Where a robot's turning mast meets the fixed cover of its base, a light plastic collar hides the joint, and this part holds the collar and turns with it. Taking the turning axis and the fixed cover's top as datum, four standoffs with M4 threads end 2 mm above the cover, 74 mm to each side and 20 mm ahead and behind, and the collar's flange, about 296 mm across with corners near R 95 and a turned-down rim, brings six M4 screws from above: at 111 mm to each side and 90 mm ahead and behind, and on the centreline 82 mm ahead and behind. For service it must slide up along the mast, which is 130 × 90 mm in section, nothing may touch the fixed cover, and 200 are made a year.

The collar's screws need threads in a thin, flat piece that stays clear of the cover by 2 mm. A 3 mm sheet of 5052, laser-cut and tapped, gives four turns of M4 thread and adds little height under the flange. It needs no bend and no coating, as the collar hides it.

The outline follows the screws. Two bars, 242 × 26 mm and 87 mm ahead of and behind the axis, take three collar screws each. Two rails, 18 mm wide, join them and pass over the standoffs. What is left between them is an opening of 134 × 148 mm, so the plate passes over the mast with 2 mm at each side.

The standoff holes are 5.5 mm for M4, so the plate can be shifted until the collar sits centrally. All corners are rounded to 10 mm, inside too, where a sharp one would start a crack.

The part in CadQuery (millimetres):

```python
"""Collar plate. Turns with the mast just above the fixed cover; each of its two bars takes three of the collar's screws. Its underside, at z = 0, lies 2 above the cover's top."""

import cadquery as cq

COLLAR_SCREWS = [(x, s * y) for s in (-1, 1) for x, y in ((-111, 90), (0, 82), (111, 90))]
PLATE_T = 3
COLLAR_POST_PITCH = (148, 40)
COLLAR_BAR, COLLAR_RAIL, COLLAR_PLATE_HOLE = (242, 26, 87), 18, 134  # collar plate: its bars' length, width and place; it passes over the closed mast
CLEAR = {3: 3.4, 4: 4.5, 5: 5.5, 6: 6.6, 8: 9}  # ISO 273 medium

length, width, y = COLLAR_BAR
bars = cq.Workplane("XY").rarray(1, 2 * y, 1, 2).rect(length, width).extrude(PLATE_T)
rails = (
    cq.Workplane("XY")
    .rarray(COLLAR_PLATE_HOLE + COLLAR_RAIL, 1, 2, 1)
    .rect(COLLAR_RAIL, 2 * y)
    .extrude(PLATE_T)
)

plate = (
    bars.union(rails)
    .edges("|Z")
    .fillet(10)
    .faces(">Z")
    .workplane(origin=(0, 0, 0))
    .rarray(*COLLAR_POST_PITCH, 2, 2)
    .hole(CLEAR[5])
    .faces(">Z")
    .workplane(origin=(0, 0, 0))
    .pushPoints(COLLAR_SCREWS)
    .hole(4)
)

result = plate
```
